One end of a toothed belt pulley is open after moulding, and the belt could walk off it. We need the ring that closes it.

- The pulley is PA6-GF30, with teeth 69.9 mm across the tips. At the open end a round step, moulded 61.24 mm across and 2 mm high, stands out from the toothed rim.
- The belt is HTD 8M. Its back stands about 2.2 mm over the tooth tips.
- Screw heads lie 6.4 mm beyond the end of the step. 
- The belt's edge runs lightly against the ring at 195 rpm, in both directions, for a million door cycles. The ring must never come loose or rattle.
- Indoor header, dusty, down to -20 °C.
- Yearly need: 20,000.

The same PA6-GF30 as the pulley lets the ring be welded on ultrasonically, with no screws to loosen. It is a plain moulding, 2 mm thick to match the step.

The outside is 75 mm, 2.5 mm over the tooth tips, so it covers the belt's full thickness. On the belt's side the face is flat to 71 mm across and then falls away by 0.6 mm to the rim. A belt that wanders meets a slope and not a sharp edge. The outer corner is rounded.

The bore makes a shear joint with the step. It is moulded 0.12 mm a side under 61 mm, and the step 0.12 mm a side over. This overlap of 0.24 mm a side melts off to leave 61 mm. A 0.8 mm cone at the bore's inner mouth leads the ring onto the step and then traps the flash, away from the belt.

The model, in build123d:

```python
"""Pulley flange, as welded. z = 0 is its outer face, level with the step's end, and the belt's side is up.

pulley_flange_moulding() gives it as moulded, with the weld's stock in its bore."""

import math
from build123d import *

DRAFT = 1
PULLEY_D = 75
PULLEY_FLANGE_T = 2
FLARE_R, FLARE = 35.5, 0.6  # the flanges open outward from the teeth's tips
PULLEY_STEP_D = 61
WELD_STOCK, WELD_LEAD = 0.12, 0.8  # the loose flange's shear joint: this much melts off both step and bore, and a cone leads the flange on and traps the flash
ON_FLOOR = (Align.CENTER, Align.CENTER, Align.MIN)


def lean(height, degrees):
    return abs(height) * math.tan(math.radians(degrees))


def outline(*corners):
    """A face through corners (u, v), or (u, v, radius) where one is rounded."""
    turn = sum(a[0] * b[1] - b[0] * a[1] for a, b in zip(corners, corners[1:] + corners[:1]))
    with BuildSketch() as face:
        Polygon(*[c[:2] for c in (corners if turn > 0 else corners[::-1])], align=None)
        for u, v, *radius in corners:
            if radius:
                fillet(face.vertices().sort_by_distance((u, v, 0))[0], radius[0])
    return face.sketch


def half_section(*corners):
    """Half a section (radius, z), to be revolved about Z."""
    return Plane.XZ * outline(*corners)


def pulley_flange_moulding():
    bore = PULLEY_STEP_D / 2 - WELD_STOCK
    with BuildPart() as flange:
        revolve(half_section((bore, PULLEY_FLANGE_T - WELD_LEAD), (bore + WELD_LEAD, PULLEY_FLANGE_T), (FLARE_R, PULLEY_FLANGE_T),
            (PULLEY_D / 2, PULLEY_FLANGE_T - FLARE), (PULLEY_D / 2 - 0.1, 0, 0.8), (bore + lean(PULLEY_FLANGE_T - WELD_LEAD, DRAFT), 0)), Axis.Z)
    return flange.part


with BuildPart() as flange:
    add(pulley_flange_moulding())
    Cylinder(PULLEY_STEP_D / 2, PULLEY_FLANGE_T, align=ON_FLOOR, mode=Mode.SUBTRACT)  # melts off in the weld

result = flange.part
```
